Anyone who walks up to the cable door of a 12 kV breaker panel must be warned of the voltage behind it before touching the handle. The sign belongs on the door's flat, powder-coated steel face, which is free for 380 mm across its centre line, from a rating plate that ends 221 mm above the floor to the handle's lower edge at 730 mm, and which must not be pierced. It bears only its own weight and occasional wiping, in an unheated room with condensation at night; 600 are needed a year.

A yellow triangle is read as a warning from a distance, before any text can be. This one measures about 175 × 152 mm over its rounded corners, so it can sit directly below the handle, where a hand would go next. Plain yellow, though, wouldn't say that the danger is voltage. A black lightning flash about 80 mm high and a black border about 10 mm wide, as on the electricity warning sign W012 of ISO 7010, are therefore printed over the yellow.

The sheet carries no load, so 0.5 mm is enough. Aluminium 5052 doesn't rust where condensation gets behind the paint. An area of about 151 cm² weighs 151 × 0.05 × 2.68 = 20 g, or 0.2 N, which a glued back holds easily, and the door needs no holes.

The outline is laser-cut, which needs no tool for 600 pieces a year, and then painted yellow. The black is screen-printed on the paint in a two-part ink, which stands wiping and condensation; one screen, made from the program's outlines, carries both flash and border. The ink is about 0.02 mm thick and adds well under a gram. Outside the border 2 mm stay yellow, so that the print needn't meet the cut edge exactly. The lower corners have a radius of 9 mm and the upper one 11 mm: a sharp point of such thin sheet would catch a cleaning cloth and start to peel.

CAD program (OpenSCAD, mm):

```openscad
// Hazard sign. Its black flash and border (ISO 7010 W012) are printed on the yellow paint.

$fn = 96;

SIGN_SIDE = 188;
thickness = 0.5;
bottom_r = 9;
top_r = 11;

ink = 0.02;
margin = 2;  // yellow outside the border
border = 10;
flash = [[1, 102], [13, 102], [-1, 68], [17, 72], [-2, 37], [4, 34],
         [-12, 22], [-12, 42], [-6, 39], [5, 62], [-17, 57]];

// An equilateral triangle on the x axis, with rounded corners; inset moves its sides inward.
module triangle(low_r, high_r, inset = 0) {
    half = SIGN_SIDE / 2;
    hull() {
        for (side = [-1, 1])
            translate([side * (half - (low_r + inset) * sqrt(3)), low_r + inset])
                circle(low_r);
        translate([0, half * sqrt(3) - 2 * (high_r + inset)])
            circle(high_r);
    }
}

// Border and lightning flash: the artwork for the screen.
module black_print() {
    difference() {
        triangle(bottom_r - margin, top_r - margin, margin);
        triangle(2, 2, margin + border);
    }
    polygon(flash);
}

// The back is on z = 0; the print stands on the front face, and is sunk in it to make one solid.
module hazard_sign() {
    color("gold")
        linear_extrude(thickness)
            triangle(bottom_r, top_r);
    color("black")
        translate([0, 0, thickness - ink])
            linear_extrude(2 * ink)
                black_print();
}

hazard_sign();
```
